Two motor capacitors lie on their sides in the shallow base of a mill. Each needs a holder under the base's sheet-metal top.

- The capacitor is Ø45 × 94 and weighs 172 g. An M8 stud, 10 long, stands in the middle of one end; its cable leaves the other end.
- Measured down from the underside of the top, the capacitor's axis lies at 26.5 and the base's floor at 49.7.
- The stud takes a thin nut, 4 high and 13 across flats.
- The capacitor hangs out from its stud with its weight 47 mm away: 0.172 × 9.81 × 47 = 79 N·mm.
- The capacitor can be changed from below, with the holder staying in place.
- Cooling air with dust in it flows past.
- 3,000 a year, two to a mill.

An angle with one bend carries a stud-mounted capacitor. It is laser cut from 1.52 mm 304 and bent, and its foot is welded under the base's top, so only the nut has to be undone later.

The foot, 24 × 24, points back over the capacitor, where there is a 4 mm gap to the top. The sheet uses 1.5 of that, and the angle takes no extra length. The inside bend radius is 2, so the curve ends 0.4 short of the capacitor's edge.

The upright leg is 38 long with a 9 mm hole at 26.5. That leaves 7 mm of metal beyond the hole, enough to back the nut's corners. At the hole the leg is 24 − 9 = 15 wide, and the capacitor's weight bends it with 79 / (15 × 1.52² / 6) = 14 MPa. The foam strip described below pushes on the capacitor too, and brings this to (3.6 × 84 + 79) / (15 × 1.52² / 6) = 66 MPa, or about 100 with the bend at its tightest, while 304 yields at 205. That leaves half for knocks when the mill is set down.

Bent square, the leg would hold the capacitor only 49.7 − 26.5 − 22.5 = 0.7 above the floor, and a bend that is half a degree open would lower the far end by 94 × tan 0.5° = 0.8, onto the floor. So the bend is closed to 89° ± 0.5°, which lifts that end by 1.6.

The leg is also too springy to hold the capacitor alone. Its stiffness is 193,000 × (24 × 1.52³ / 12) / 26.5 = 51,000 N·mm/rad, or 51 N·m/rad, and the capacitor's inertia about the stud is 0.172 × 0.094² / 3 = 0.00051 kg·m², so it would sway at about 50 Hz, while the mill's rotor turns at 2840 rpm, or 47 Hz. A strip of closed-cell foam rubber, 4 thick, 20 along the capacitor and 16 across, is therefore stuck under the base's top, above the far end, to steady and damp it. It isn't set on the floor, whose 0.76 sheet would shake with it, and it stays in place when the capacitor is changed.

The closed bend presses the capacitor 84 × tan 1° = 1.5 into the strip's middle. The leg gives way by 0.6, so 0.9 is left, and the round capacitor bears on a width of 12. The foam is one that takes 0.025 MPa to squeeze by a quarter, or 0.1 MPa in modulus. Its stiffness is then 0.1 × 20 × 12 / 4 = 6 N/mm, or 6,000 × 0.084² = 42 N·m/rad, and the sway rises to √((51 + 42) / 0.00051) / 2π = 68 Hz, well clear of the rotor. The strip pushes with ⅔ × 6 × 0.9 = 3.6 N, as the capacitor is round. With the weight, this lowers the far end by 0.7, which leaves it 0.7 + 1.6 − 0.7 = 1.6 above the floor.

A plain nut can shake loose here, so a toothed lock washer goes under it, 15 across and 0.8 thick. Its teeth are on the outside, where they bite the leg clear of the 9 mm hole. The stud still has 10 − 1.5 − 0.8 − 4 = 3.7 to spare.

CAD program (build123d, mm):

```python
"""Capacitor bracket, drawn upside down: the foot's welded face lies on z = 0, and z runs down from the underside of the base's top."""

from build123d import *

CLEARANCE = {3: 3.4, 4: 4.5, 5: 5.5, 6: 6.6, 8: 9, 16: 16.5}  # holes that a thread passes through
BASE_T = 1.52
CAPACITOR_DROP = 26.5
BRACKET_W, BRACKET_H, BRACKET_FOOT, BRACKET_BEND = 24, 38, 24, 2
BRACKET_LEAN = 1  # the bend is closed to 89 degrees, which lifts the capacitor's far end off the floor


def outline(*corners):
    """A polygon; a corner's third number rounds it."""
    with BuildSketch() as sketch:
        with BuildLine():
            Polyline(*[c[:2] for c in corners], close=True)
        make_face()
        for c in corners:
            if len(c) > 2:
                fillet(sketch.vertices().sort_by_distance((*c[:2], 0))[0], c[2])
    face = sketch.face()
    return face if face.normal_at().Z > 0 else -face


leg = Vector(0, 1).rotate(Axis.Z, BRACKET_LEAN)  # the way that the leg runs from the bend
end = leg * BRACKET_H
inner_end = end + leg.rotate(Axis.Z, 90) * BASE_T
inner_bend = (leg - Vector(1, 0)) * (BASE_T / leg.Y)  # where the inner faces of foot and leg meet
angle = outline((-BRACKET_FOOT, 0), (0, 0, BRACKET_BEND + BASE_T), (end.X, end.Y),
                (inner_end.X, inner_end.Y), (inner_bend.X, inner_bend.Y, BRACKET_BEND), (-BRACKET_FOOT, BASE_T))
with BuildPart() as bracket:
    extrude(Plane.YZ * angle, BRACKET_W / 2, both=True)
    with Locations(Rot(BRACKET_LEAN, 0, 0) * Plane.XZ.location * Pos(0, CAPACITOR_DROP)):  # square to the leg
        Hole(CLEARANCE[8] / 2)

result = bracket.part
```
